Dust must not slip round the edge of a vacuum cleaner's air filter. The filter has a flat frame, 133 x 36 mm outside, with a window of 124 x 27 mm. It drops into its bin from above and stands upright. A screen, pushed down in front of it afterwards, presses it back and holds it there. Behind the filter is a flat seat that bears on the frame's border, leaving a gap of 2 mm. Along the top, the seat is a rib on the bin's cover that slides down behind the filter as the cover shuts. Up to 1,000 Pa pulls the filter toward the seat. Owners take it out often to knock off the dust, and the seal should come out with it. One per machine, 100,000 a year.

A gap of 2 mm that changes a little from bin to bin calls for something soft. The seal is cut from 3 mm self-adhesive foam and is squeezed by a third, to 2 mm, when the filter stands in place. Suction adds about 3 N over the window and presses it tighter.

It is a single closed frame, 133 x 36 mm outside and 4.5 mm wide, so there are no joints at the corners to leak, and it covers the border without reaching into the air's way. The adhesive side goes on the filter. That keeps the foam in place when the cover's rib slides down past it, and lets seal and filter come out together. A steel-rule die cuts both outlines in one stroke.

The part in build123d (millimetres):

```python
"""Filter seal."""

from build123d import *

DRAFT = 1
GASKET_T = 3
FILTER_W = 133
FILTER_H = 36
SEAL_BORDER = 4.5


def rect(w, h, r=0, at=(0, 0), turn=0):
    with BuildSketch() as sketch, Locations(at):
        RectangleRounded(w, h, r, rotation=turn) if r else Rectangle(w, h, rotation=turn)
    return sketch.sketch


def prism(outline, z0, z1, draft=DRAFT, r=0):
    """The outline at z0, drawn to z1 and narrowing on the way by the draft; r rounds its edge at z1."""
    with BuildPart() as body:
        for face in outline.faces():
            extrude(face if face.normal_at().Z > 0 else -face, amount=abs(z1 - z0), taper=draft)
        if r:
            fillet(body.faces().sort_by(Axis.Z)[-1].edges(), r)
    return Pos(0, 0, z0) * (body.part if z1 > z0 else body.part.mirror(Plane.XY))


def place(solid, at=((0, 0),), mode=Mode.ADD):
    """Adds copies of a solid to the piece that is being built, or cuts them from it."""
    add([(p if isinstance(p, Location) else Pos(*p)) * solid for p in at], mode=mode)


def pad(outline, z0, z1, draft=DRAFT, at=((0, 0),), r=0):
    place(prism(outline, z0, z1, draft, r), at)


with BuildPart() as seal:
    pad(rect(FILTER_W, FILTER_H, 0.5) - rect(FILTER_W - 2 * SEAL_BORDER, FILTER_H - 2 * SEAL_BORDER, 1), 0, GASKET_T, 0)

result = seal.part
```
